At the front of an axis beam, a cable tray runs along the right side and needs its front end held. Seen from the front, with the beam's lower left corner as datum, the beam's end cap is 125 mm wide and 139 mm high, and its front edges are rounded by 10 mm, except the lowest. It offers M5 threads at 16, 60 and 104 mm across, at heights of 20 and 77 mm. The tray reaches from 125 to 195 mm across, with its underside 47 mm high. Its 2 mm end flange lies level with the cap's face and has M5 clearance holes at 142 and 178 mm across, 69 mm high. A 14 mm hole at 86 across and 58 high leads into the beam's cable chamber and must stay open. Tray and cables weigh about 2 kg, and a fitter may pull with 100 N. Hands pass close by, so nothing may catch them. Sixty are made a year.

One flat plate across cap and tray flange joins them, 187 x 78 x 10 mm in 6061. It is milled in two set-ups, then tumbled to take the edges off, because hands pass it, and anodised.

Six M5 screws hold it to the cap and two more hold the tray. All heads are sunk 5.5 mm so that the front stays smooth; 4.5 mm remains under each head, and this sets the thickness. Strength doesn't: 120 N on the tray, 56 mm beyond the last screws, gives 120 x 56 = 6,720 N mm. Between the two sunk heads there the section modulus is 58 x 10²/6 = 967 mm³, so the stress is 7 MPa.

A 14 mm hole repeats the opening into the cable chamber. The corners have a radius of 4 mm.

The outline keeps to cap and tray, so that it can't catch a hand. A plain rectangle of 212 x 78 mm would stand 17 mm out past the cap's left side and hang 39 mm below the tray, and a hand drawn forward along the beam could hook behind either edge. So the left end lies at 8 mm across, and the lower right corner is cut away beyond 117 mm across and below 50 mm high, 3 mm above the tray's underside. At 8 and 117 mm the plate reaches 2 mm over the cap's rounded edges, where the gap behind it is 10 - √(10² - 2²) = 0.2 mm. The 36 mm left above the cut are enough: 120 x 43 = 5,160 N mm on 36 x 10²/6 = 600 mm³ gives 9 MPa.

The model, in FreeCAD:

```python
"""End plate. Its back lies on the cap's face, z = 0, and its front looks toward +z; x points up and y to the left.
The origin is 68 to the right of the beam's lower left corner and 80 above it."""

import FreeCAD as App
import Part
from FreeCAD import Vector

BEAM_RIGHT = 67
END_PLATE_T = 10
END_PLATE_X = (-50, 137)
END_PLATE_Z = (1213, 1291)
END_PLATE_CUT = (59, 1255)  # to the right of this and below this, a hand could hook behind the plate
DUCT_W = 70
DUCT_Z = 1252
TRAVERSE_SEAT = 10
TRAVERSE_Z = 1285


def pair(a, b=0, at=(0, 0)):
    return [(at[0] + i * a / 2, at[1] + i * b / 2) for i in (-1, 1)]


END_PLATE_SCREWS = [(x, y) for x in (-60, -3) for y in (52, 8, -36)]
DUCT_END_SCREWS = pair(36, 0, (0, 22))
CLEARANCE_HOLE = {3: 3.4, 4: 4.5, 5: 5.5, 6: 6.6, 8: 9}
COUNTERBORE = {3: 6, 4: 8, 5: 10, 6: 11, 8: 15}


def block(x, y, z):
    """A box; each side is a pair of limits."""
    limits = [sorted(v) for v in (x, y, z)]
    return Part.makeBox(*(b - a for a, b in limits), Vector(*(a for a, _ in limits)))


def bore(solid, places, d, depth):
    """Holes from the front of the plate."""
    return solid.cut([Part.makeCylinder(d / 2, depth, Vector(x, y, END_PLATE_T - depth)) for x, y in places])


def sunk(solid, places, m, depth):
    solid = bore(solid, places, CLEARANCE_HOLE[m], depth)
    return bore(solid, places, COUNTERBORE[m], m + 0.5)


DRAW_HOLE = (-22, -18)  # opens into the beam's cable chamber
DUCT_X = BEAM_RIGHT + DUCT_W / 2
DUCT_ON_END_PLATE = [(z + DUCT_Z - TRAVERSE_Z, TRAVERSE_SEAT - DUCT_X - x) for x, z in DUCT_END_SCREWS]

part = block(tuple(z - TRAVERSE_Z for z in END_PLATE_Z), tuple(TRAVERSE_SEAT - x for x in END_PLATE_X), (0, END_PLATE_T))
part = part.cut(block((END_PLATE_Z[0] - TRAVERSE_Z, END_PLATE_CUT[1] - TRAVERSE_Z), (TRAVERSE_SEAT - END_PLATE_X[1], TRAVERSE_SEAT - END_PLATE_CUT[0]), (0, END_PLATE_T)))
part = part.makeFillet(4, [e for e in part.Edges if abs(e.CenterOfMass.z - END_PLATE_T / 2) < 0.01])
part = sunk(part, END_PLATE_SCREWS + DUCT_ON_END_PLATE, 5, END_PLATE_T)
part = bore(part, [DRAW_HOLE], 14, END_PLATE_T)

result = part
Part.show(result)
```
